A robot vacuum spots obstacles with a camera and two line lasers behind its bumper. One part must hold all three true to each other.

Datum: midway between two screw bosses, on their top faces; x to the side, y forward.

- Bosses for 2.9 mm screws at x ±13.
- Camera: 16 wide, 7 deep, 10 high, 5 g, centred at y 9, looking forward.
- Lasers: 8 wide, 13 long, 8 high, 4 g each, at x ±74, y -11, turned in by 25°.
- All three are aimed, then glued.
- Posts 6.6 across stand at x ±20, y -10.
- The bumper, pushed in, leaves a radius of 168 about the point y -151.
- A circuit board lies 13.5 above the datum.
- Indoor use, with bumper knocks; 300,000 a year.

The lasers sit 61 mm outside the screws, so stiffness decides the material: PA6 with 30 % glass fibre, injection moulded with its sensor seats in one piece.

The base is a 2.5 mm plate that follows the curve of the bumper. Its rear edge passes ahead of the two posts. On each side a rib 1.7 mm thick and 4.5 mm high runs from near the camera to near the laser, across the line in which the plate would otherwise bend.

Each sensor stands between two cheeks 4.5 mm high. The laser seats are open at both ends and 8.2 mm wide at the top, 8.1 at the floor. Over 11 mm of length that leaves about half a degree either way for aiming before the glue sets. The 25° is moulded in, so nobody has to set it.

The plate, cheeks and ribs all draw upward, and a two-plate mould is enough.

CAD program (build123d, mm):

```python
"""Sensor bracket. Here the front is -y, and the origin lies 150 behind the brief's datum, at the same height."""

import math
from build123d import *

DRAFT = 0.6
LARGE, SMALL = 2.9, 2.2  # tapping screws for structure and for trim
CLEAR_D = {LARGE: 3.2, SMALL: 2.5}
BRACKET_SCREWS = ((13, -150),)
CAMERA_AT, LASER_AT, LASER_TOE = (0, -159), (74, -139), 25  # toed in: the two sheets of light cross 120 ahead of the bumper


def both(*points):
    """The points and their mirror images across the centre line."""
    return [(side * x, y) for x, y in points for side in (1, -1)]


def discs(d, *centres):
    with BuildSketch() as sketch:
        with Locations(*(centres or [(0, 0)])):
            Circle(d / 2)
    return sketch.sketch


def pads(width, length, radius, *places):
    """Rounded rectangles, each centred on a place (x, y) or (x, y, angle)."""
    with BuildSketch() as sketch:
        with Locations(*[Location((p[0], p[1], 0), p[2] if len(p) > 2 else 0) for p in places]):
            RectangleRounded(width, length, radius) if radius else Rectangle(width, length)
    return sketch.sketch


def outline(*points, radius=0):
    turn = sum(a[0] * b[1] - a[1] * b[0] for a, b in zip(points, points[1:] + points[:1]))
    with BuildSketch() as sketch:
        Polygon(*(points if turn > 0 else points[::-1]), align=None)
        if radius:
            fillet(sketch.vertices(), radius)
    return sketch.sketch


def mirrored(shape):
    """A sketch with its mirror image across the centre line."""
    return shape + shape.rotate(Axis.Y, 180)


def drafted(sketch, start, end, draft=DRAFT, plane=Plane.XY):
    """A sketch drawn at the height start and extruded to the height end, growing slimmer by the draft."""
    solids = []
    for face in sketch.faces():
        face = face if face.normal_at().Z > 0 else -face
        solid = Solid.extrude(face, (0, 0, end - start))
        if draft:
            solid = solid.draft([f for f in solid.faces() if abs(f.normal_at().Z) < 0.5], Plane.XY if end > start else Plane.YX, draft)
        solids.append(solid.moved(plane.offset(start).location))
    return solids


def pad(sketch, start, end, draft=DRAFT, plane=Plane.XY):
    add(drafted(sketch, start, end, draft, plane))


def pocket(sketch, start, end, draft=DRAFT, plane=Plane.XY):
    add(drafted(sketch, start, end, draft, plane), mode=Mode.SUBTRACT)


LASERS = [(x, y, -math.copysign(LASER_TOE, x)) for x, y in both(LASER_AT)]

left = [(14, -165), (40, -158), (62, -147), (76, -146), (83, -135.5), (72, -130), (50, -131), (30, -145)]
plan = outline(*left, *[(-x, y) for x, y in left[::-1]], radius=2)
with BuildPart() as bracket:
    pad(plan + pads(11.4, 11, 1, *LASERS) - discs(CLEAR_D[LARGE], *both(*BRACKET_SCREWS)), 0, 2.5, 0)
    pad(pads(11.4, 11, 1, *LASERS) + pads(19.4, 6, 0.5, CAMERA_AT), 2.5, 7)
    pocket(pads(8.2, 13, 0, *LASERS) + pads(16.2, 8, 0, CAMERA_AT), 7, 2.5)
    pad(mirrored(outline((19, -159.6), (66, -141.6), (65.4, -140), (18.4, -158))), 2.5, 7)  # ribs keep the lasers true to the camera

result = bracket.part
```
